Two of these walls, 88 mm apart inside, form the sides of a dark box in which a camera looks down a laser's path; each also holds half of a 1.2 kg set of lights that hangs below. From the beam's axis and the box's underside, a camera tube ends at x -41 and an end channel at x 42, the floor is 5 mm thick and the top ends at z 87. M3 threads in the neighbours lie at x -7 and 29, z 81 in the top, x 27.5, z 33 and 63 in the end, and -32, 59 and -18, 45 in a sloping glass holder; M3 screws come up through the floor at x -32 and 28, and the lights' hanger is clamped by M4 screws at x ±9, z 12. Stray reflections spoil the picture; 400 walls a year.

The wall is the piece that most of the others are screwed to, so its hole pattern matters most. It is a plate of 83 x 82 mm that stands on the floor and covers the edges of top and end, which closes those joints against light.

Six millimetres of 6061-T6 are set by threads, since half the lights weigh only 6 N. The M3 threads in the lower edge keep 1.5 mm of metal on each side, and the M4 threads for the hanger get one and a half diameters.

The six holes for top, end and glass holder are plain 3.4 mm, with the threads in the neighbours. All those screws go in from outside, so the glass can be fitted before the box is shut.

The outline is laser-cut and the holes are drilled. Tumbling takes off the burrs, and black anodising swallows stray light. Both sides of the box use the same plate.

CAD program (build123d, mm):

```python
"""Box side. x runs from the beam's axis, y from the middle of the thickness, z from the plate's lower edge, 5 above the box's underside."""

from functools import cache
from typing import NamedTuple
from build123d import *

UP = (0, 0, 1)
DOWN = (0, 0, -1)
FRONT = (0, -1, 0)
SIDES = (-1, 1)
PITCH = {3: 0.5, 4: 0.7, 5: 0.8, 6: 1, 8: 1.25, 12: 1.75}
CLEARANCE = {3: 3.4, 4: 4.5, 5: 5.5, 6: 6.6, 8: 9}
BUTTON = "ISO7380"
SUNK = "ISO10642"
HEAVY = 2
DECK_Z = 623
FRAME_Z = DECK_Z + HEAVY
FRAME_H = 120
TABLE_T = 12
TABLE_Z = FRAME_Z + FRAME_H + TABLE_T
BEAM_X, BEAM_Y = -91, -267  # the beam's axis in the machine
CARRIAGE_Z = 381
CARRIAGE_H = 81
MIRROR_Z = 29
BOX_DROP, BOX_FROM, BOX_TO, BOX_HALF, BOX_H, BOX_SIDE, BOX_FLOOR, BOX_TOP = 119, -41, 42, 50, 87, 6, 5, 12
END_SCREW_X = 27.5
GLASS_RAIL_MID = (-20, 47)
GLASS_RAIL_SCREW = (-17, 3)
HANGER_T = 4
HANGER_TOP = 26
HANGER_X = 9
HANGER_SCREW_Z = (12, -62)
FLOOR, HALF_TURN = Location(), Rot(0, 0, 180)


def seat(frame, point, way=UP, across=None):
    """The place at a point of a frame whose z points along way."""
    return frame * Plane(point, x_dir=across, z_dir=way).location


LASER_Z = TABLE_Z + CARRIAGE_Z + CARRIAGE_H
AXIS_Z = 103
HEAD = Pos(BEAM_X, BEAM_Y, LASER_Z + AXIS_Z - MIRROR_Z)
VISION = HEAD * Pos(0, 0, -BOX_DROP)
BOX_SIDE_AT = [VISION * Pos(0, j * (BOX_HALF - BOX_SIDE / 2), BOX_FLOOR) for j in SIDES]
SLOPE = VISION * Pos(GLASS_RAIL_MID[0], 0, GLASS_RAIL_MID[1]) * Rot(0, 45, 0)  # x down the sloping glass
HANGER_AT = [VISION * turn * Pos(0, -BOX_HALF, HANGER_TOP) for turn in (FLOOR, HALF_TURN)]


class Screws(NamedTuple):
    name: str
    kind: str
    d: int
    length: int
    seats: list


TOP_MID = BOX_H - BOX_TOP / 2
BOX_TOP_SCREWS = Screws("Box top screw", BUTTON, 3, 12, [seat(VISION, (x, j * BOX_HALF, TOP_MID), (0, j, 0)) for j in SIDES for x in (-7, 29)])
BOX_END_SCREWS = Screws("Box end screw", BUTTON, 3, 12, [seat(VISION, (END_SCREW_X, j * BOX_HALF, z), (0, j, 0)) for j in SIDES for z in (33, 63)])
GLASS_RAIL_SCREWS = Screws("Glass rail screw", BUTTON, 3, 12, [seat(SLOPE, (x, j * BOX_HALF, 0), (0, j, 0)) for j in SIDES for x in GLASS_RAIL_SCREW])
BOX_FLOOR_SCREWS = Screws("Box floor screw", BUTTON, 3, 12, [seat(p, (x, 0, -BOX_FLOOR), DOWN) for p in BOX_SIDE_AT for x in (-32, 28)])
HANGER_SCREWS = Screws("Hanger screw", BUTTON, 4, 10, [seat(p, (i * HANGER_X, -HANGER_T, HANGER_SCREW_Z[0] - HANGER_TOP), FRONT) for p in HANGER_AT for i in SIDES])


@cache
def turned(*profile):
    """A solid of revolution about z through (radius, z) corners."""
    with BuildPart() as solid:
        with BuildSketch(Plane.XZ):
            Polygon(*profile, align=None)
        revolve(axis=Axis.Z)
    return solid.part


def cut(place, seats, tool):
    """Takes the tool out of the piece that stands at place, once at each seat."""
    with Locations(*[place.inverse() * s for s in seats]):
        add(tool, mode=Mode.SUBTRACT)


def holes(place, seats, d, depth):
    cut(place, seats, turned((0, 0), (d / 2, 0), (d / 2, -depth), (0, -depth)))


def clear(place, *sets):
    """Clearance holes."""
    for screws in sets:
        r, head = CLEARANCE[screws.d] / 2, 1.12 * screws.d
        mouth = ((head, 0), (r, r - head)) if screws.kind == SUNK else ((r, 0),)
        cut(place, screws.seats, turned((0, 0), *mouth, (r, -screws.length), (0, -screws.length)))


def tap(place, *sets, through=0):
    """Tapped holes: blind, with room under the screw's tip and the drill's point, or through to that depth under the head."""
    for screws in sets:
        r, pitch = screws.d / 2, PITCH[screws.d]
        core, thread = round(screws.d - pitch + 0.001, 1) / 2, screws.length + 1.5 * pitch
        if through:
            holes(place, screws.seats, screws.d, through)
        else:
            cut(place, screws.seats, turned((0, 0), (r, 0), (r, -thread), (core, -thread), (core, -thread - 3 * pitch), (0, -thread - 3 * pitch - 0.6 * core)))


def span(x0, x1, y0, y1, mode=Mode.ADD, r=0):
    """A rectangle between limits."""
    with Locations(((x0 + x1) / 2, (y0 + y1) / 2)):
        if r:
            RectangleRounded(x1 - x0, y1 - y0, r, mode=mode)
        else:
            Rectangle(x1 - x0, y1 - y0, mode=mode)


with BuildPart() as side:
    with BuildSketch(Plane.XZ):
        span(BOX_FROM, BOX_TO, 0, BOX_H - BOX_FLOOR)
    extrude(amount=BOX_SIDE / 2, both=True)
    clear(BOX_SIDE_AT[0], BOX_TOP_SCREWS, BOX_END_SCREWS, GLASS_RAIL_SCREWS)
    tap(BOX_SIDE_AT[0], BOX_FLOOR_SCREWS, HANGER_SCREWS)

result = side.part
```
